The autopilot of a quadcopter must be shielded from rotor vibration, which lies at about 50 Hz in hover, and at 54 Hz with full payload. It measures 85 by 44 mm, weighs 58 g and sticks to this shelf with a 1 g foam pad of 60 by 40 mm. The shelf floats on four silicone balls of 0.5 N/mm each, centred at (±30, ±28) from its middle; their 6 mm necks button into a plate 2 mm thick. The sprung mass should be about 70 g, to put the natural frequency near half the rotors' speed. A cover leaves 87 mm of width at this height. It stays dry, and 100 a year are needed.

Four balls of 0.5 N/mm under 70 g give √(2,000 / 0.07) / 2π = 27 Hz. At 54 Hz about a third of the vibration then gets through, and at 50 Hz about two fifths. That leaves roughly 11 g for the shelf itself.

Phenolic laminate, 2 mm thick, fits the balls' grooves and is stiff enough for so small a load, so a dearer sheet would gain nothing. The outline is 71 by 67 mm, with 5.5 mm round each ball's centre. A notch 44 mm wide in each long side trims the middle to 46 mm, just wider than the autopilot, and brings the shelf to about 10 g. The notches' 5 mm corners suit a router, which cuts outline and holes in one setting.

The model, in build123d:

```python
"""Autopilot shelf."""

from build123d import *

PLATE_T = 2
WINDOW_CORNER = 5
DAMPERS = (60, 56)
DAMPER_NECK = 6
SHELF_EAR, SHELF_WAIST, SHELF_NOTCH = 5.5, 46, (44, 20)


def four(x, y):
    return [(x, y), (-x, y), (-x, -y), (x, -y)]


def grid(size):
    return four(size[0] / 2, size[1] / 2)


SHELF_HOLES = [(DAMPER_NECK, grid(DAMPERS))]


def shelf_outline():
    with BuildSketch() as outline:
        RectangleRounded(DAMPERS[0] + 2 * SHELF_EAR, DAMPERS[1] + 2 * SHELF_EAR, SHELF_EAR)
        with GridLocations(0, SHELF_WAIST + SHELF_NOTCH[1], 1, 2):
            RectangleRounded(*SHELF_NOTCH, WINDOW_CORNER, mode=Mode.SUBTRACT)
    return outline.sketch


outline = shelf_outline()
holes = SHELF_HOLES

with BuildPart() as plate:
    extrude(outline, amount=PLATE_T, dir=(0, 0, 1))
    for d, places in holes:
        with Locations(*places):
            Hole(d / 2)

result = plate.part
```
